People stop, reset and set up a driverless truck at a console on top of its body.

Datum: front middle of its lower rim; u up the rim's slope, y across. The rim rises 21° towards the mast.
- Below: a light strip, which it must meet flush: 740 wide, bowed front, front corners of 115 radius.
- Screws, 3.5 mm tapping, come from below at (27, ±150), (126, ±339) and (246, ±339).
- The mast's guard stands at u = 300.
- Touch screen: glass 121 x 275 x 2.5, display body 94 x 254 and 18 deep, facing a standing person. A 16 mm key switch beside it.
- On each side: an emergency stop and a reset button, both for 22 mm panel holes. Both seat on a 1.5 mm panel that lines the console's wall. The stop stands 36 proud of this panel and must stay within y = ±370.
- Indoor use, daily handling.
- 1,000 a year for five years.

Screw bosses, a screen seat and two button recesses in one visible shell call for injection moulding, and 5,000 pieces carry the tool. ABS takes knocks and needs no paint. The wall is 3 mm, with inside corners rounded by 1 to 1.5. The roots of the six screw bosses are rounded by 0.5: left sharp, they could crack under the screws' pull, and a larger radius would thicken the wall there and risk a sink mark outside.

The mould opens square to the rim, and that shapes the rest. The screen's face tilts 12.5° more than the rim, so the walls of its seat flare by 15.5° and still release. The seat is 4 mm deep, which puts the glass 1.5 below the surface, and the glass is glued to a lip around the opening. The seat runs on above the screen to take the key switch.

Each side has a recess open upwards and outwards. Its button wall leans 2° for draft and stands far enough in to keep the stop's head inside y = ±355. The holes for buttons and key don't lie along the mould's pull, so they are drilled in a jig and the tool needs no slides. Six tapered bosses take the screws from below, out of sight.

The model, in CadQuery:

```python
"""Console. x is u, y runs across and z is w, square to the rim; the front middle of the lower rim lies at u = 39, w = 30."""

import math
import cadquery as cq

NOSE_R = 2400  # the bow of the nose in plan
COVER_DRAFT = 1.5
STRIP_H = 30
STRIP_HIGH = (39, 370, 115)
CONSOLE_WALL, CONSOLE_BACK, CONSOLE_EDGE_R = 3, 338, 12
CONSOLE_COVE, SCREEN_COVE = CONSOLE_WALL / 2, 1  # in its inside corners, and round the screen's seat
CONSOLE_HIGH_W, CONSOLE_HIGH = 130, (89, 290, 85)
DESK_AT, DESK_TILT = (72, 61), 12.5  # a point (u, w) of the face that carries the screen, and its tilt
DESK_PLANE = cq.Plane(
    origin=(DESK_AT[0], 0, DESK_AT[1]),
    xDir=(math.cos(math.radians(DESK_TILT)), 0, math.sin(math.radians(DESK_TILT))),
    normal=(-math.sin(math.radians(DESK_TILT)), 0, math.cos(math.radians(DESK_TILT))),
)
SCREEN_U, SCREEN, SCREEN_LIP, SCREEN_SUNK = 110, (122, 276), 7, 4
KEY_BAND, KEY_AT, KEY_HOLE = 34, (188, -70), 16.5  # the screen's recess runs on above it, and holds the 16 mm key switch
BAY_U, BAY_Y, BAY_W, BAY_DRAFT = (140, 306), 316, 46, 2  # the button bay in each side facet
STOP_AT, RESET_AT, BUTTON_HOLE = (256, 74), (180, 64), 22.5  # 22 mm panel hole to IEC 60947-5-1
CONSOLE_BOSSES = [(u, side * y) for side in (-1, 1) for u, y in ((66, 150), (165, 339), (285, 339))]
BOSS_D = 7
BOSS_HOLE = 2.9
BOSS_DRAFT = 0.6
BOSS_COVE = 0.5  # round the bosses' roots
SIDES = (-1, 1)


def plan(w, nose, half, corner, back):
    """The console's outline in plan, at height w: a bowed nose, round corners, straight sides."""
    turn = math.asin((half - corner) / (NOSE_R - corner))
    x = nose + NOSE_R - (NOSE_R - corner) * math.cos(turn)
    on_corner = lambda a, side: (x - corner * math.cos(a), side * (half - corner + corner * math.sin(a)))
    middle = turn / 2 + math.pi / 4
    return (
        cq.Workplane("XY", origin=(0, 0, w))
        .moveTo(*on_corner(turn, -1))
        .threePointArc((nose, 0), on_corner(turn, 1))
        .threePointArc(on_corner(middle, 1), (x, half))
        .lineTo(back, half)
        .lineTo(back, -half)
        .lineTo(x, -half)
        .threePointArc(on_corner(middle, -1), on_corner(turn, -1))
        .close()
        .val()
    )


def cup(floor, size, depth, grow=0, radius=6, draft=COVER_DRAFT, cove=0):
    """A drafted recess that opens from the plane of its floor, which the cove rounds; grow gives the wall's other face."""

    def section(height):
        flare = grow + height * math.tan(math.radians(draft))
        return cq.Sketch().rect(size[0] + 2 * flare, size[1] + 2 * flare).vertices().fillet(radius + flare)

    recess = (
        cq.Workplane(floor)
        .workplane(offset=-grow)
        .placeSketch(section(-grow), section(depth).moved(cq.Location((0, 0, grow + depth))))
        .loft(ruled=True)
    )
    if cove:
        lowest = cq.selectors.DirectionMinMaxSelector(floor.zDir, directionMax=False)
        recess = recess.faces(lowest).edges().fillet(cove + grow)
    return recess


def drafted(diameter, length, sign):
    """A boss (1) that widens from its end at z = 0, or its cored hole (-1) that narrows."""
    end = diameter / 2 + sign * length * math.tan(math.radians(BOSS_DRAFT))
    return (
        cq.Workplane("XZ")
        .polyline([(0, 0), (diameter / 2, 0), (end, length), (0, length)])
        .close()
        .revolve(360, (0, 0, 0), (0, 1, 0))
    )


def band(low, high, w0, w1, back, lean=0.02):
    """A ruled body between two plans of the console's frame; its back leans in."""
    outlines = [plan(w0, *low, back), plan(w1, *high, back - lean * (w1 - w0))]
    return cq.Workplane(obj=cq.Solid.makeLoft(outlines, True))


def between(low, high, share):
    return tuple(a + (b - a) * share for a, b in zip(low, high))


def bay_wall(side, u=0, w=BAY_W):
    """The wall that carries the buttons, in the console's frame."""
    lean = math.radians(BAY_DRAFT)
    return cq.Plane(
        origin=(u, side * (BAY_Y - (w - BAY_W) * math.tan(lean)), w),
        xDir=(1, 0, 0),
        normal=(0, side * math.cos(lean), math.sin(lean)),
    )


def seams(body, *parts):
    """The edges of a body where the faces of its parts meet, which none of the parts has itself."""
    old = cq.Compound.makeCompound([edge for part in parts for edge in part.edges().vals()])
    return body.edges().filter(lambda e: cq.Vertex.makeVertex(*e.positionAt(0.5).toTuple()).distance(old) > 1e-3)


def console_form(wall):
    low = between(STRIP_HIGH, CONSOLE_HIGH, -(5 + wall) / (CONSOLE_HIGH_W - STRIP_H))
    thicker = lambda row: (row[0] + 1.12 * wall, row[1] - 1.28 * wall, row[2] - wall)
    seat = cq.Plane(
        origin=DESK_PLANE.toWorldCoords((SCREEN_U + KEY_BAND / 2, 0, -SCREEN_SUNK)),
        xDir=DESK_PLANE.xDir,
        normal=DESK_PLANE.zDir,
    )
    recesses = [
        cup(
            cq.Plane(origin=(sum(BAY_U) / 2, side * (BAY_Y + 50), BAY_W), xDir=(1, 0, 0), normal=(0, 0, 1)),
            (BAY_U[1] - BAY_U[0], 100), 90, wall, draft=BAY_DRAFT, cove=CONSOLE_COVE,
        )
        for side in SIDES
    ]
    recesses.append(cup(seat, (SCREEN[0] + KEY_BAND + 1, SCREEN[1] + 1), 8, wall, draft=DESK_TILT + 3, cove=SCREEN_COVE))
    sides = band(thicker(low), thicker(CONSOLE_HIGH), STRIP_H - 5 - wall, CONSOLE_HIGH_W, CONSOLE_BACK - wall)
    under_desk = cq.Workplane(DESK_PLANE).workplane(offset=-wall).rect(1200, 1200).extrude(-500)
    form = sides.intersect(under_desk).faces(">Z").edges().fillet(CONSOLE_EDGE_R - wall)
    if wall:
        upright = sides.faces(">X").edges().sort(lambda e: e.Center().z)[1:3]
        form = form.intersect(upright.fillet(CONSOLE_COVE))
    for recess in recesses:
        sunk = form.cut(recess)
        form = seams(sunk, form, recess).fillet(CONSOLE_COVE) if wall else sunk
    return form


# the core, with the bosses left out of it
core = console_form(CONSOLE_WALL)
boss = drafted(BOSS_D, 34, 1).val()
bosses = (
    cq.Workplane("XY", origin=(0, 0, STRIP_H))
    .pushPoints(CONSOLE_BOSSES)
    .eachpoint(lambda loc: boss.moved(loc))
)
inner = seams(core.cut(bosses), core, bosses).fillet(BOSS_COVE)

# the room that the core leaves
room = cq.Workplane("XY", origin=(0, 0, STRIP_H)).box(800, 800, 120, centered=(True, True, False)).cut(inner)
for u, y in CONSOLE_BOSSES:
    room = room.cut(drafted(BOSS_HOLE, 23 if u < BAY_U[0] else 13, -1).translate((u, y, STRIP_H)))
middle = DESK_PLANE.toWorldCoords((SCREEN_U, 0, -SCREEN_SUNK))
window = ((SCREEN[0] - 2 * SCREEN_LIP) * math.cos(math.radians(DESK_TILT)) - 2, SCREEN[1] - 2 * SCREEN_LIP - 2)
above = cq.Plane(origin=(middle.x, 0, middle.z + 30), xDir=(1, 0, 0), normal=(0, 0, -1))
room = room.cut(cup(above, window, 60, radius=3))

# a moulding is what lies within its outer form and within the room that the core leaves
console = console_form(0).intersect(room)
for side in SIDES:
    for at in (STOP_AT, RESET_AT):
        console = console.cut(
            cq.Workplane(bay_wall(side, *at)).circle(BUTTON_HOLE / 2).extrude(CONSOLE_WALL + 1, both=True)
        )
console = console.cut(
    cq.Workplane(DESK_PLANE)
    .workplane(offset=-SCREEN_SUNK)
    .center(*KEY_AT)
    .circle(KEY_HOLE / 2)
    .extrude(CONSOLE_WALL + 1, both=True)
)

result = console
```
